This is the upright member of a small wire cage that keeps a suet cake in place on a bird feeder. Clinging birds peck between the bars.

Requirements, with heights from the wooden floor under the cage:

- It joins four level hoops of 2 mm steel wire, whose centres lie 1, 24, 47 and 70 mm up. It crosses them on the outside and is welded to each.
- The cake is rolled in over the top hoop, so nothing may stand above that hoop.
- A squirrel that hangs on the cage pulls with 6 N, down or outward, perhaps on one bar alone. The downward part should go straight into the floor.
- Birds' feet and the owner's fingers touch the ends.
- The cage hangs outdoors in all weathers and is coated as a whole.
- Eleven go into each cage and two cages on each feeder: 440,000 a year.

At 440,000 a year the bar should be as plain as possible: a straight piece of wire with no bends, all of one length.

It is 71 mm long. That reaches from the floor to the top of the upper hoop, so the bar stands on the wood and takes a downward pull as a strut, while nothing sticks up in the cake's way.

Mild steel wire of 2 mm matches the hoops. Two equal wires of a weldable steel heat evenly at the crossing, and the shop keeps one coil for the whole cage. An outward pull of 6 N midway between two hoops gives 6 x 23 / 4 = 35 N·mm, or 44 N/mm², far below the yield of 235.

The wire former straightens the wire and cuts it. Tumbling then takes the burrs off the ends, and the powder coat follows after welding.

The model, in CadQuery:

```python
"""Cage bar."""

import cadquery as cq

WIRE_D = 2
HOOPS, HOOP_PITCH = 4, 23
BAR_L = (HOOPS - 1) * HOOP_PITCH + WIRE_D

result = cq.Workplane("XY").circle(WIRE_D / 2).extrude(BAR_L)
```
